The core of a twelve-hole slide harmonica carries air from the slide to two reed plates. Datum: mid-length, rear edge, mid-thickness; x runs toward hole 1. 5,000 a year; wet breath, 0 to 50 °C.

- Plates, 139 × 29 mm, seal on both faces.
- Air enters the front through 4 mm windows, 9.5 mm apart from x = 52.25, in rows at z = ±3.1.
- Reeds and valves fill 7.2 mm across each hole, and reach 23.3 mm behind the front at holes 1 and 2, falling to 15 at hole 12.
- M2 screws cross at (47.5, 2.5), (28.5, 4), (19, 4), (0, 5.5), (−19, 7), (−28.5, 8.5), (−47.5, 10).
- Ø3.45 sleeves cross at (±64.75, 14).
- M2.5 screws enter the front at x = ±61.25, z = 0, 8.7 mm deep, pulling 25 N on upright Ø5 × 7.8 barrel nuts at y = 23.5.
- Spring below: Ø5.5 coil at (−57, 6.3); 20 mm leg toward +x, 62 N mm; 0.9 mm leg at z = −4.7 sweeps x = −63.3 to −58.6 at the front.

It must stay flat and tight in wet breath, so I mill it from cast acrylic, which does not swell as wood does. It is 11.5 mm thick: two rows of chambers 5 mm deep, and a 1.5 mm web between them.

The chambers are 8 mm wide, which leaves 1.5 mm walls and 0.4 mm beside the reeds. They shorten from 25 to 16.75 mm with the reeds and make room for the plate screws behind. The cutter leaves 2.1 mm corners, and the open mouths let it run out.

The spring sits in a well with a 3.2 mm post, and its short leg bears on a slot's wall. The long leg's way is only 1.65 mm deep, which keeps 2.75 mm of acrylic under the 2.7 mm screw hole. The nuts drop into 5.1 mm blind holes from the upper face, with 2.95 mm of acrylic in front to take the pull. The sleeve holes are 3.5 mm, close enough to locate the plates.

The part in CadQuery (millimetres):

```python
"""Comb."""

from math import cos, radians, tan
import cadquery as cq

LENGTH, DEPTH, COMB_T = 139, 29, 11.5
HOLES, PITCH = 12, 9.5
HOLE_X = [((HOLES - 1) / 2 - i) * PITCH for i in range(HOLES)]  # hole 1 first
CHAMBER_W, CHAMBER_H, CHAMBER_R = 8, 5, 2.1  # two rows, open at the front
CHAMBER_L = [25 - 0.75 * i for i in range(HOLES)]
PLATE_SCREWS = [(HOLE_X[i] - PITCH / 2, DEPTH - CHAMBER_L[i - i % 2] - 1.5) for i in (0, 2, 3, 5, 7, 8, 10)]  # behind the chambers, as usual
PLATE_SCREW_HOLE = 2.4
DOWEL_HOLE = 3.5
BACKING_T = 0.8
SLIDE_T = 0.6
SLIDE_Z = DEPTH + BACKING_T
SCREW_X = 61.25
SCREW_HOLE = 2.7
SCREW_DEEP = 11
NUT_HOLE, NUT_Y, NUT_FOOT = 5.1, 23.5, 2.25  # its seat ends so far below the thread's axis
WIRE = 0.9
COIL_R = 2.3
SHORT_LEG = 20
LEG_LEAN = 9.5
POST, POST_D, WELL_D = (-57, 6.3), 3.2, 9.6
LEG_WAY_W, LEG_WAY_H = 3.2, 1.65  # shallow, to leave a thick wall beside the mouthpiece screw's hole
LEG_X = POST[0] - COIL_R / cos(radians(LEG_LEAN)) - (SLIDE_Z + SLIDE_T / 2 - POST[1]) * tan(radians(LEG_LEAN))
LEG_WALL = HOLE_X[-1] - PITCH + CHAMBER_W / 2
LEG_WAY = [(LEG_WALL, POST[1] + 2), (LEG_WALL, DEPTH), (LEG_X - 1, DEPTH), (LEG_WALL - LEG_WAY_W, POST[1] + 2)]
BOLT_X = 64.75
BOLT_Y = 14
BOLTS = [(-BOLT_X, BOLT_Y), (BOLT_X, BOLT_Y)]

lower = cq.Workplane("XY", origin=(0, 0, -COMB_T / 2))
comb = lower.box(LENGTH, DEPTH, COMB_T, centered=(True, False, False))

for x, length in zip(HOLE_X, CHAMBER_L):
    for z in (-COMB_T / 2, COMB_T / 2 - CHAMBER_H):
        chamber = (
            cq.Workplane("XY", origin=(x, DEPTH, z))
            .rect(CHAMBER_W, 2 * length)
            .extrude(CHAMBER_H)
            .edges("|Z")
            .fillet(CHAMBER_R)
        )
        comb = comb.cut(chamber)

# the spring's well, its post, and the slot whose wall takes the short leg
at_post = cq.Workplane("XY", origin=(*POST, -COMB_T / 2))
short_leg_way = (
    at_post.center(SHORT_LEG / 2 + 1, LEG_WAY_W / 2 - COIL_R - WIRE / 2)
    .slot2D(SHORT_LEG - 2 + LEG_WAY_W, LEG_WAY_W)
    .extrude(CHAMBER_H)
)
well = (
    at_post.circle(WELL_D / 2)
    .extrude(CHAMBER_H)
    .union(short_leg_way)
    .cut(at_post.circle(POST_D / 2).extrude(CHAMBER_H))
)
comb = comb.cut(well)

# the long leg swings here
comb = comb.cut(cq.Workplane("XY", origin=(0, 0, -COMB_T / 2)).polyline(LEG_WAY).close().extrude(LEG_WAY_H))

through = cq.Workplane("XY", origin=(0, 0, -COMB_T / 2))
comb = comb.cut(through.pushPoints(PLATE_SCREWS).circle(PLATE_SCREW_HOLE / 2).extrude(COMB_T))
comb = comb.cut(through.pushPoints(BOLTS).circle(DOWEL_HOLE / 2).extrude(COMB_T))

for x in (-SCREW_X, SCREW_X):
    comb = comb.cut(cq.Workplane("XY", origin=(x, NUT_Y, -NUT_FOOT)).circle(NUT_HOLE / 2).extrude(COMB_T))
    comb = comb.cut(cq.Workplane("XZ", origin=(x, DEPTH, 0)).circle(SCREW_HOLE / 2).extrude(SCREW_DEEP))

result = comb
```
